This arm carries the front left motor of a 200 g folding quadcopter. Datum: hinge axis, x along the arm, z up from the lower bearing face.

- Hinge: 6 mm post; upper thrust face at z = 6.4. It folds by 122.5°. Body walls stop the flank at y = -6.6 when open and at y = 3.2 when folded.
- Detent: a spring nose 6.25 mm from the axis, at -147° open and 90.5° folded. It may lift 1.2 mm.
- Motor axis (76.2, -4.55): base 15.5 mm across, seated at z = 5.2, three M1.6 x 3 screws from below on a 9 mm circle.
- Three 0.8 mm leads run inside and leave upward beside the post.
- A cover with the leg closes it from below: 1.4 mm screws at (36, -1), (78.95, 0.2), (78.95, -9.3), joint at z = 1.4. The leg's 1.15 mm side walls enter the motor end 5.2 mm either side of its axis, up to z = 4.
- Loads: 0.9 N thrust; 8 N sideways at the foot, 35 mm below.
- 100,000 yearly.

Leads must lie inside and a cover comes from below, so the arm is a channel that opens downward. It is moulded in ABS with 1.25 mm walls, and a plain two-plate mould releases it.

The side push at the foot twists the beam by about 8 N x 35 mm = 0.28 N m. An open channel is weak in twist, so a 1.2 mm rib zigzags from wall to wall in seven bays of 8.4 mm. It stops at z = 2.35, and the leads pass under it. A ridge along the roof deepens the beam.

Two cams on the eye crest at 7.45 mm, which lifts the spring's nose by the permitted 1.2 mm. Between them the eye is round. The leads leave by a curved slot, 1.3 mm wide, 4.8 mm from the axis.

The motor sits in a 15.8 mm well on a 1.2 mm shelf, so its M1.6 x 3 screws keep 1.8 mm of thread. Two slots in the end wall admit the leg's side walls.

The model, in CadQuery:

```python
"""Front left arm."""

import math
import cadquery as cq

THIN = 1.0
LEG_WALL = 1.15
DRAFT, SLIGHT, SHUT_OFF = 1.0, 0.5, 3  # degrees: on the pod's round rim; on flanks, ribs, bosses and bores; where steel shuts on steel
NO_DRAFT_TO = 3  # bosses and holes up to this height stand square
GAP = 0.1  # between pieces that only lie beside each other
SMALL_L = 4
SMALL_PILOT = 1.1
SMALL_BOSS = 3.2
TIP_ROOM = 0.6
PIVOT = (25, -29.5, 35.4)
SWEEP = 33  # open, from the line straight across the craft
FOLD = 122.5
MOTOR_AT = (76.2, 4.55)
EYE_R = 6.6
EYE_H = 6.4
BEAM_IN = -3.2
ARM_WALL = 1.25
POST_D = 6
POST_PLAY = 0.2
RIDGE_Y, RIDGE_FROM, RIDGE_RISE, BEAM_END_H = 1.7, 15.3, (2.2, 1.5), 5.5
POD_R, POD_END, POD_EAR, POD_LOW, POD_TOP = 9.25, 9.5, 6.6, -0.9, 7.6
SHELF_Z, MOTOR_Z, WELL_R = 4, 5.2, 7.9
CAM_R, WIRE_R, WIRE_ANGLE = 7.45, 4.8, 207  # crest of the detent cams, and where the leads leave the eye
CAM = [(6.3, -4.2), (CAM_R, 5.2), (CAM_R, 9), (6.3, 18.4)]  # radius, and angle from the nose at rest
LEG_TOP = [(6.4, -5.9), (11.8, -5.9), (15.9, -2.9), (15.9, 2.9), (11.8, 5.9), (6.4, 5.9)]  # about the motor's axis
LEG_SOLE = [(9.4, -5), (11.7, -5), (14.8, -2.6), (14.8, 2.6), (11.7, 5), (9.4, 5)]
LEG_RIM = 4.9
TONGUE_Z = 1
TONGUE_HOLE = 13
TRUSS_FROM, TRUSS_STEP, TRUSS_BAYS, TRUSS_T, TRUSS_Z = 6, 8.4, 7, 1.2, 2.35  # zigzag rib against twist; the leads lie under it
DROP_FROM, DROP_TO = 22, 32  # between these the beam deepens to the pod's underside
COVER_SCREW = (36, 1)
POD_SCREW_R = 5.5
COVER_SEAT = POD_LOW + 1.4
COVER_WEB = 0.9
BELL_D = 18
MOTOR_PCD = 9
MOTOR_SCREW = 1.6


def lean(height, angle=DRAFT):
    return height * math.tan(math.radians(angle))


def polar(r, angle, about=(0, 0)):
    return about[0] + r * math.cos(math.radians(angle)), about[1] + r * math.sin(math.radians(angle))


def round_corner(wire, spot, radius):
    """The flat wire with its corner nearest to spot rounded."""
    corner = min(wire.Vertices(), key=lambda p: (p.Center() - cq.Vector(*spot)).Length)
    return wire.fillet2D(radius, [corner])


def draw_out(wire, root, height, draft):
    """A flat wire drawn up from the level root, narrowing by its draft."""
    return cq.Workplane(obj=wire).toPending().extrude(height, taper=draft).translate((0, 0, root))


def pin(at, root, tip, d, draft=SLIGHT):
    """A boss, or the core of a hole: d across at its tip, and wider toward its root."""
    height = abs(tip - root)
    seat, way = cq.Vector(at[0], at[1], root), cq.Vector(0, 0, 1 if tip > root else -1)
    if draft > DRAFT or (draft and height > NO_DRAFT_TO):
        return cq.Solid.makeCone(d / 2 + lean(height, draft), d / 2, height, seat, way)
    return cq.Solid.makeCylinder(d / 2, height, seat, way)


def mouth(at, level, way, d, lead):
    """What chamfers a bore that is d across where it opens at level, and runs up (way 1) or down (-1) from there."""
    return pin(at, level - way * 0.1, level + way * (lead + 0.2), d - 0.4, 45)


def pilot(at, mouth, seat, way, length=SMALL_L, d=SMALL_PILOT):
    """The hole for a thread-forming screw whose head bears at the level seat."""
    return pin(at, mouth - way * 0.3, seat + way * (length + TIP_ROOM), d, 0)


def arm_plan(inset=0.0):
    """Eye, beam and motor pod, seen from above."""
    u, v = MOTOR_AT
    touch = math.degrees(math.atan2(POD_EAR, POD_END) + math.acos(POD_R / math.hypot(POD_END, POD_EAR)))
    nook = (math.sqrt(EYE_R ** 2 - BEAM_IN ** 2), BEAM_IN)
    inner = (u - math.sqrt(POD_R ** 2 - (BEAM_IN - v) ** 2), BEAM_IN)
    outer = (u - math.sqrt(POD_R ** 2 - (EYE_R - v) ** 2), EYE_R)
    plan = (
        cq.Workplane("XY")
        .moveTo(0, EYE_R)
        .threePointArc((-EYE_R, 0), nook)
        .lineTo(*inner)
        .threePointArc((u, v - POD_R), polar(POD_R, -touch, MOTOR_AT))
        .lineTo(u + POD_END, v - POD_EAR)
        .lineTo(u + POD_END, v + POD_EAR)
        .lineTo(*polar(POD_R, touch, MOTOR_AT))
        .threePointArc((u, v + POD_R), outer)
        .close()
        .val()
    )
    for spot, radius in ((nook, 4), (inner, 4), (outer, 9)):
        plan = round_corner(plan, spot, radius)
    return plan.offset2D(-inset, "intersection")[0] if inset else plan


def arm_roof(inset=0.0):
    """All that lies under the arm's top: flat at the root, ridged along the beam."""
    u = MOTOR_AT[0]
    eave, end_eave = EYE_H - inset, BEAM_END_H - inset
    slab = (
        cq.Workplane("XZ")
        .polyline([(-12, -3), (u + 20, -3), (u + 20, end_eave), (u - 10, end_eave), (RIDGE_FROM, eave), (-12, eave)])
        .close()
        .extrude(20, both=True)
    )
    half, start = (EYE_R - BEAM_IN) / 2, RIDGE_FROM + 6 * inset

    def section(x, height, rise):
        peak = height + rise + 0.1 - inset / 10
        foot = peak - 7 * rise / half
        points = [(RIDGE_Y - 7, 1), (RIDGE_Y + 7, 1), (RIDGE_Y + 7, foot), (RIDGE_Y, peak), (RIDGE_Y - 7, foot)]
        return cq.Workplane("YZ", origin=(x, 0, 0)).polyline(points).close().val()

    ridge = cq.Solid.makeLoft([section(RIDGE_FROM - 2, eave, RIDGE_RISE[0]), section(u - 3, end_eave, RIDGE_RISE[1])], True)
    outline = (
        cq.Workplane("XY")
        .polyline([(start, 9), (start, RIDGE_Y), (start + 8.3, -5.5), (u, -5.5), (u, 9)])
        .close()
        .offset2D(0.6, "intersection")
        .val()
    )
    step = draw_out(round_corner(outline, (start, RIDGE_Y), 2.5 + 0.6), 2, 8, 8)
    return slab.union(step.intersect(cq.Workplane(obj=ridge)))


def arm_underside(z, thick=30):
    """A layer that follows the arm's underside."""
    line = [(-40, z), (DROP_FROM, z), (DROP_TO, z + POD_LOW), (130, z + POD_LOW)]
    return cq.Workplane("XZ").polyline([*line, *((x, h + thick) for x, h in reversed(line))]).close().extrude(50, both=True)


def truss():
    """The rib that runs from wall to wall under the beam's roof."""
    nodes = [(TRUSS_FROM + k * TRUSS_STEP, (BEAM_IN + ARM_WALL, EYE_R - ARM_WALL)[k % 2]) for k in range(TRUSS_BAYS + 1)]
    height = 9 - TRUSS_Z
    grow = lean(height, SLIGHT)  # the rib has its nominal thickness at its lower edge
    half = (TRUSS_T / 2 + grow) * math.dist(*nodes[:2]) / TRUSS_STEP
    rise = grow * (nodes[1][1] - nodes[0][1]) / TRUSS_STEP
    nodes[0] = (nodes[0][0] - grow, nodes[0][1] - rise)
    nodes[-1] = (nodes[-1][0] + grow, nodes[-1][1] + rise)
    return (
        cq.Workplane("XY")
        .polyline([*((x, y - half) for x, y in nodes), *((x, y + half) for x, y in reversed(nodes))])
        .close()
        .extrude(height, taper=SLIGHT)
        .mirror("XY")
        .translate((0, 0, 9))
    )


def cover_screws():
    return [COVER_SCREW, *(polar(POD_SCREW_R, a, MOTOR_AT) for a in (60, -60))]


def leg_outline(z):
    """The leg's section at the level z, about the motor's axis. Its sole stands on the floor."""
    sole = -PIVOT[2]
    share = (LEG_RIM - z) / (LEG_RIM - sole)
    return [(a + (c - a) * share, b + (d - b) * share) for (a, b), (c, d) in zip(LEG_TOP, LEG_SOLE)]


def brace_slots():
    """Where the front leg's side walls pass through the pod's end wall."""
    u, v = MOTOR_AT
    outer = max(y for _, y in leg_outline(POD_LOW)) + GAP
    width, root = LEG_WALL + 2 * GAP, POD_LOW - 1
    reach = (
        cq.Workplane("XY", origin=(u + (POD_END + 0.4) / 2, v, root))
        .rect(POD_END + 0.4, 2 * POD_R)
        .extrude(SHELF_Z + 1 - root, taper=SHUT_OFF)
    )
    return (
        cq.Workplane("XY", origin=(u + POD_END - 0.5, v, root))
        .pushPoints([(0, outer - width / 2), (0, width / 2 - outer)])
        .rect(3, width)
        .extrude(SHELF_Z - root, taper=SLIGHT)
        .intersect(reach)
    )


def arm():
    """An open channel with the hinge eye at one end and the motor pod at the other."""
    u, v = MOTOR_AT
    rest, bore = 180 - SWEEP, POST_D + POST_PLAY
    top = arm_roof().union(cq.Workplane(obj=pin(MOTOR_AT, 4, POD_TOP, BELL_D, DRAFT)))
    body = draw_out(arm_plan(), POD_LOW - 0.2, 10, SLIGHT).intersect(top.intersect(arm_underside(0)))

    # two detent cams: at each end of the fold the spring's nose has passed one, and presses the arm on its stop
    for start, way in ((rest, 1), (rest + FOLD, -1)):
        cam = [polar(r, start + way * angle) for r, angle in CAM][::way]
        body = body.union(cq.Workplane("XY").polyline(cam).close().extrude(EYE_H, taper=SLIGHT))

    room = draw_out(arm_plan(ARM_WALL), POD_LOW - 0.2, 10, SLIGHT).intersect(arm_roof(ARM_WALL))
    body = body.cut(room.cut(cq.Workplane(obj=pin(MOTOR_AT, SHELF_Z, 12, 2 * POD_R))))
    body = body.union(truss().intersect(arm_roof(ARM_WALL / 2)))
    body = body.union(cq.Workplane(obj=pin((0, 0), EYE_H - 0.5, 0, bore + 2 * THIN)))
    for at in cover_screws():
        boss = pin(at, 7 if at == COVER_SCREW else SHELF_Z + 0.3, COVER_SEAT + COVER_WEB, SMALL_BOSS)
        body = body.union(cq.Workplane(obj=boss))
    body = body.cut(cq.Workplane(obj=pin((0, 0), -0.5, EYE_H + 0.5, bore - 2 * lean(EYE_H + 0.5, SLIGHT))))
    body = body.cut(cq.Workplane(obj=mouth((0, 0), 0, 1, bore, 0.3)))

    # the leads leave through the top of the eye
    a, b, r = WIRE_ANGLE - 24, WIRE_ANGLE + 24, 1.3 / 2
    body = body.cut(
        cq.Workplane("XY", origin=(0, 0, EYE_H - ARM_WALL - 0.1))
        .moveTo(*polar(WIRE_R - r, a))
        .threePointArc(polar(r, a - 90, polar(WIRE_R, a)), polar(WIRE_R + r, a))
        .threePointArc(polar(WIRE_R + r, WIRE_ANGLE), polar(WIRE_R + r, b))
        .threePointArc(polar(r, b + 90, polar(WIRE_R, b)), polar(WIRE_R - r, b))
        .threePointArc(polar(WIRE_R - r, WIRE_ANGLE), polar(WIRE_R - r, a))
        .close()
        .extrude(2)
    )

    # the motor's well, with holes for its screws, its shaft and its leads
    body = body.cut(cq.Workplane(obj=pin(MOTOR_AT, POD_TOP + 0.5, MOTOR_Z, 2 * WELL_R)))
    floor = SHELF_Z - 0.1
    body = body.cut(
        cq.Workplane("XY", origin=(u, v, floor))
        .polarArray(MOTOR_PCD / 2, 0, 360, 3)
        .circle(MOTOR_SCREW / 2 + 0.1)
        .extrude(2)
    )
    body = body.cut(cq.Workplane("XY", origin=(u, v, floor)).circle(2.1).extrude(2))
    body = body.cut(cq.Workplane("XY", origin=(u - 6.1, v, floor)).rect(3, 3.4).extrude(2).edges("|Z").fillet(0.5))
    for at in cover_screws():
        body = body.cut(cq.Workplane(obj=pilot(at, COVER_SEAT + COVER_WEB, COVER_SEAT, 1, SMALL_L + 0.3)))

    # the tongue that closes the hollow leg, and the notch under it
    level = cq.Workplane("XY", origin=(u, v, TONGUE_Z))
    tongue = (
        cq.Workplane("XY", origin=(u, v, TONGUE_Z))
        .polyline(leg_outline(TONGUE_Z))
        .close()
        .offset2D(-LEG_WALL - GAP, "intersection")
        .extrude(THIN)
        .cut(level.rect(2 * POD_END - ARM_WALL, 2 * POD_R).extrude(THIN))
        .cut(cq.Workplane("XY", origin=(u + TONGUE_HOLE, v, TONGUE_Z)).circle(0.6).extrude(THIN))
    )
    body = body.union(tongue)
    body = body.cut(
        cq.Workplane("XY", origin=(u + POD_END - 0.5, v, POD_LOW - 1))
        .rect(3, 2 * 4.9)
        .extrude(1 + LEG_WALL + GAP)
    )
    return body.cut(brace_slots())


result = arm().mirror("XZ")
```
